- Closes the magnetic circuit round a breaker's trip coil, from a moving armature of 5.2 mm diameter to a fixed pole.
- Datum: coil axis, and the end face of the bobbin tube, which must be stopped there; x along the tube.
- Bobbin tube: 7.1 mm outside, 19.2 mm long, and must stick out at its far end so that the armature can stand partly outside the coil.
- Coil: 14.2 mm in diameter and 14.2 mm long over the bare copper; its enamel comes on top.
- Pole: 5.45 mm in diameter, passes out at the datum end, with a 7 mm flange that needs a seat 1.5 mm beyond the datum.
- Live copper pads lie 7.1 mm below the axis. A plastic wall starts 8.75 mm above it, and a boss behind that wall at 9.4 mm.
- Case walls 14.8 mm apart.
- Make 300,000 a year.

A U of steel strip carries the flux over the coil and holds bobbin and pole on one axis. DC01, 12 x 1.5 mm, has 18 mm2, a little less than the armature's 21 mm2 section.

The legs stand 14.9 mm apart and leave the coil's copper 0.35 mm at each end, less its enamel. The web passes 0.1 mm over the copper of the turns, less their enamel, and its top is at 8.7 mm, 0.05 mm below the plastic wall. The legs end 5.2 mm below the axis, 1.9 mm short of the live pads.

The two holes differ on purpose. One is 7.2 mm and lets the bobbin through. The other, 5.6 mm, passes only the pole: the bobbin stops against the leg from inside and the pole's flange seats on it from outside.

Strip, holes and both bends come from one progressive die, with zinc plating against rust. The bends have a 1.25 mm inner radius.

CAD program (build123d, mm):

```python
"""Yoke. Drawn in the breaker's frame: the coil axis lies at y = 44.5 and the datum face at x = -4.25; the bobbin sticks out toward -x, and y points up."""

from math import copysign
from build123d import *

PLAY = 0.1
AXIS = 44.5
YOKE_T, YOKE_W, YOKE_R = 1.5, 12, 2
YOKE = [(-19.9, 39.3), (-19.9, 52.45, YOKE_R), (-3.5, 52.45, YOKE_R), (-3.5, 39.3)]
BOBBIN_D = 7.1
BORE = 5.4
YOKE_HOLES = (BOBBIN_D + PLAY, BORE + 0.2)


def rounded(points):
    """A face through the points; a third number rounds that corner."""
    face = Face(Wire.make_polygon([p[:2] for p in points]))
    for x, y, radius in (p for p in points if len(p) == 3):
        face = face.fillet_2d(radius, [face.vertices().sort_by_distance((x, y))[0]])
    return face if face.normal_at().Z > 0 else -face


def band(path, thickness, past=0):
    """The edge view of a bent strip, from its middle line (x, y, and the radius of each bend)."""
    points = [Vector(p[:2]) for p in path]
    ways = [(b - a).normalized() for a, b in zip(points, points[1:])]
    points[0], points[-1] = points[0] - ways[0] * past, points[-1] + ways[-1] * past
    sides = []
    for half in (thickness / 2, -thickness / 2):
        sides.append([])
        for point, (_, _, *radius), a, b in zip(points, path, ways[:1] + ways, ways + ways[-1:]):
            corner = point + Vector(0, 0, half / (1 + a.dot(b))).cross(a + b)
            sides[-1].append((corner.X, corner.Y, *[r - copysign(1, a.cross(b).Z) * half for r in radius]))
    return rounded(sides[0] + sides[1][::-1])


def strip(path, thickness, width):
    extrude(band(path, thickness), width / 2, both=True)


with BuildPart() as yoke:
    strip(YOKE, YOKE_T, YOKE_W)
    for (x, _), d in zip((YOKE[0], YOKE[3]), YOKE_HOLES):
        with Locations(Plane((x, AXIS, 0), z_dir=(1, 0, 0))):
            Hole(d / 2, YOKE_T)

result = yoke.part
```
